- Closes the top of a battery's vent plug, lets its gas out and keeps a flame-stopping disc in place.
- Datum: the top rim of the plug's ABS body, on the axis. The rim is flat, from 30.6 to 32.8 mm across, but for a small ridge that melts in ultrasonic welding.
- Below the rim the body widens to 33.2 mm, down to a shoulder 37.3 mm across at 15.5 mm depth.
- The disc is brittle porous ceramic, 30 mm across with 0.3 mm chamfers. Its top lies 1.5 mm below the rim. A ledge with a 26.4 mm opening carries it, and gas rises through that opening. The disc is bedded in glue on the ledge and round its edge.
- As much of the disc as possible must stay open to the gas.
- Fitters grip the cap to unscrew the plug, with an estimated 1.2 N·m. Cap and body must never part.
- Hydrogen, oxygen and acid mist, indoors.
- 20,000 a year.

The cap has to become one piece with an ABS body, so it is ABS too and is welded on ultrasonically. Its flat underside meets the body's rim. The skirt ends 1 mm above the shoulder, so the shoulder can't stop the cap before the rim closes. If the whole rim fuses, 1.2 N·m puts 76 N on 109 mm², or 0.7 MPa.

A ring under the top, 1 mm high, ends 0.5 mm over the disc. It measures 26 to 29.4 mm across, so it can only touch the flat rim of the ceramic, above the ledge, and doesn't bend it. A ring 1.5 mm high would meet the disc just as the rim closes, with no clearance. A disc that sits a little high, by its own thickness or its glue, would then keep the rim from fusing or crack as the cap vibrates. The glue holds the disc, and the ring only catches it if the glue lets go.

The glued disc lies 1.5 mm under the top, and if the glue lets go the ring still keeps a 1 mm space over it. Gas from the whole 26 mm face can collect there and leave through six 2 mm holes. With the top flat on the disc, only the 19 mm² under the holes would be open.

Skirt and top are 2 mm thick, for even cooling in the injection mould. The skirt's 33.5 mm bore slips over the body with 0.16 mm a side.

CAD program (build123d, mm):

```python
"""Plug cap. Origin on the axis, at the skirt's lower edge; the body's rim lies at z = 14.5."""

from math import radians, tan
from build123d import *

DRAFT = 0.5  # only lean's default; every taper here uses MOULD_DRAFT
MOULD_DRAFT = 0.75
PLUG_D, PLUG_Z, SEAM_Z, SEAM_W, PLUG_TOP_Z, CAP_R = 37.5, 656, 665.5, 1, 683, 2.5
PLUG_WALL = 2
CHAMBER_D = 26
PLUG_PLAY = 0.3
BAFFLE_H = 6.5
DOG_H = 1.2
ARRESTER_D = 30
ARRESTER_T = 7
ARRESTER_CHAMFER = 0.3
ARRESTER_GAP = 0.5  # under the ring, so that a disc that sits high doesn't stop the weld
VENTS, VENT_D, VENT_CIRCLE = 6, 2, 14
BAFFLE_Z = PLUG_Z + PLUG_WALL + DOG_H
ARRESTER_Z = BAFFLE_Z + 2 * BAFFLE_H + PLUG_PLAY


def lean(height, angle=DRAFT):
    return height * tan(radians(angle))


def boss(d, z, height, angle=MOULD_DRAFT):
    """A round of diameter d at z, narrowing upward or downward."""
    return Solid.make_cone(d / 2, d / 2 - lean(abs(height), angle), abs(height), Plane((0, 0, z), z_dir=(0, 0, height)))


height = PLUG_TOP_Z - SEAM_Z - SEAM_W
with BuildPart() as cap:
    add(boss(PLUG_D, 0, height))
    fillet(cap.edges().sort_by(Axis.Z)[-1], CAP_R)
    add(boss(PLUG_D - 2 * PLUG_WALL, 0, height - PLUG_WALL), mode=Mode.SUBTRACT)
    # A ring catches the arrester's rim if its glue lets go
    reach = ARRESTER_Z + ARRESTER_T + ARRESTER_GAP + PLUG_WALL - PLUG_TOP_Z
    add(boss(ARRESTER_D - 2 * ARRESTER_CHAMFER, height - PLUG_WALL, reach))
    add(boss(CHAMBER_D, height - PLUG_WALL, reach, -MOULD_DRAFT), mode=Mode.SUBTRACT)
    with PolarLocations(VENT_CIRCLE / 2, VENTS):
        Hole(VENT_D / 2)

result = cap.part
```
